- Fixed pivot for one steering crank of a truck; two per truck, 40,000 a year.
- Stands between the 3 mm chassis plate and a brace whose underside is 49 mm higher. Both have a 3.2 mm hole on the post's axis, for M3 screws from outside: 5 mm of screw enters at the foot and 4 mm at the top.
- The crank's hub has a 5.02 mm bore. It reaches from 3.1 to 48.8 mm above the plate and must turn freely without rubbing on the plate.
- Side load: up to 113 N from the steering rods, at any height.
- Mud and water get in, and nobody will oil it.
- It must be possible to tighten both screws without the post turning.

A crank that runs unoiled in water needs a smooth pin that does not rust, so the post is turned from 303 stainless steel.

The journal is 4.96 mm across, which leaves 0.06 mm in the crank's bore. Held at both ends, with 113 N at mid-height, it bends with 113 x 49 / 4 = 1,384 N mm, or about 115 MPa. That is roughly half of the steel's yield strength. Held at the foot alone it would yield, so both ends are screwed.

The foot is 8 mm across and 3 mm high. Its shoulder carries the crank clear of the plate. Two flats, 7 mm apart, take a spanner while the screws are tightened.

Each end has an M3 thread in a hole 8 mm deep, with room for the tap's lead. The total length is 49 mm, so the post also spaces plate and brace.

The part in CadQuery (millimetres):

```python
"""Steering post. Heights are above the ground; the foot stands on the chassis plate at z = 57."""

import cadquery as cq

RUN_OUT = 1.2
FLOOR = 54
PLATE = 3
DECK = FLOOR + PLATE
TOP = 106
TUBE_Z = 60.1


def spun(profile):
    """Revolves (radius, height) about the z axis."""
    return cq.Workplane("XZ").polyline(profile).close().revolve(360, (0, 0, 0), (0, 1, 0))


def tapped(d, pitch, depth, point=0):
    """The profile of a blind thread that opens at z = 0, with room for the tool's lead."""
    return [(0, depth + point), ((d - pitch) / 2, depth), ((d - pitch) / 2, depth - RUN_OUT), (d / 2, depth - RUN_OUT), (d / 2, 0)]


STEERING_POST = [(4, DECK), (4, TUBE_Z - 0.1), (2.48, TUBE_Z - 0.1), (2.48, TOP)]
POST_THREAD = 8
POST_FLATS = 7

post = spun([(0, DECK), *STEERING_POST, (0, TOP)])

# Two spanner flats that face along x.
post = post.intersect(
    cq.Workplane("XY", origin=(0, 0, DECK)).box(POST_FLATS, 40, TOP - DECK, centered=(True, True, False))
)

thread = spun([*tapped(3, 0.5, POST_THREAD, 0.45), (0, 0)])
result = (
    post
    .cut(thread.translate((0, 0, DECK)))
    .cut(thread.rotate((0, 0, 0), (1, 0, 0), 180).translate((0, 0, TOP)))
)
```
